The silicone glove on our robot's hand needs something firm inside its cuff, or it will collapse and slip out of the forearm shell. Please design that filler.

Datum is the cuff's centre. Unstretched, the cuff is an oval, 30.6 × 34.6 mm inside and 1.7 mm thick; the short axis runs from palm to back. The silicone is very soft, Shore 00-30. A steel plate, 2 mm thick and 18 mm wide, passes straight through along the arm. Its middle is 9 mm from the centre, toward the back of the hand, and the filler is held by it. Six servo leads, each 1.4 mm, also pass through in a bundle about 6.5 mm across, centred 2.5 mm toward the palm.

The only load is the glove's grip and light tugs on the fingers. 200 a year.

It only has to keep an oval open and stay on the plate, so a 10 mm slice of printed ABS is enough. It needs no finish, as the glove hides it.

The outline is 31 × 35 mm, 0.4 mm more than the cuff on each axis. The silicone stretches over it by only 1.2%, which is too little to hold it: at a modulus of about 0.1 MPa the cuff presses on the whole rim with 2π × 0.0012 MPa × 1.7 mm × 10 mm = 0.13 N, and any tug on a finger is more. So the cuff is also glued to the rim, all round and over the full 10 mm, with neutral-cure silicone adhesive. Even a tug of 10 N then puts only 0.1 N on each millimetre of the rim's 104 mm, far less than such a bond bears in peel. To fit the glove, roll its cuff back, coat the rim, roll the cuff up over it and leave it a day to cure. A worn glove is cut off along the rim. The slot for the plate is 2.2 × 18.2 mm, 0.1 mm clear on every side, which leaves room for glue. Outside the slot's ends 2.7 mm of wall remains at the thinnest place.

A 12 mm hole passes the leads. It is nearly twice the bundle's width, so they can be threaded through one after another, and it still leaves 4.4 mm of plastic beside the slot. Every section is the same from face to face, so the piece prints flat without supports.

CAD program (OpenSCAD, mm):

```openscad
// Wrist plug.
//
// Holds the glove's cuff open inside the forearm shells; the cuff is glued to its rim.
//
// The origin is the shoulder's centre, with z along the arm and +x toward the back of the hand:
// the cuff's centre lies at x = 0.5, y = 0, and the plug reaches from z = -405 to -395.

$fn = 96;

SPAR_X = 10.5;
GLOVE_T = 1.7;
CUFF_TOP = -395;
CUFF = [-16.5, 17.5, -19, 19];  // x0, x1, front, back
PALM_T = 2;

module ellipse(rx, ry) {
    scale([1, ry / rx]) circle(r = rx);
}

module oblong(u0, u1, v0, v1) {
    translate([u0, v0]) square([u1 - u0, v1 - v0]);
}

module wrist_plug() {
    x0 = CUFF[0];
    x1 = CUFF[1];
    front = CUFF[2];
    back = CUFF[3];

    translate([0, 0, CUFF_TOP - 10])
        linear_extrude(height = 10)
            difference() {
                translate([(x0 + x1) / 2, 0])
                    ellipse((x1 - x0) / 2 - GLOVE_T + 0.2, (back - front) / 2 - GLOVE_T + 0.2);
                oblong(SPAR_X - PALM_T - 0.1, SPAR_X + 0.1, -9.1, 9.1);
                translate([-2, 0]) circle(d = 12);
            }
}

wrist_plug();
```
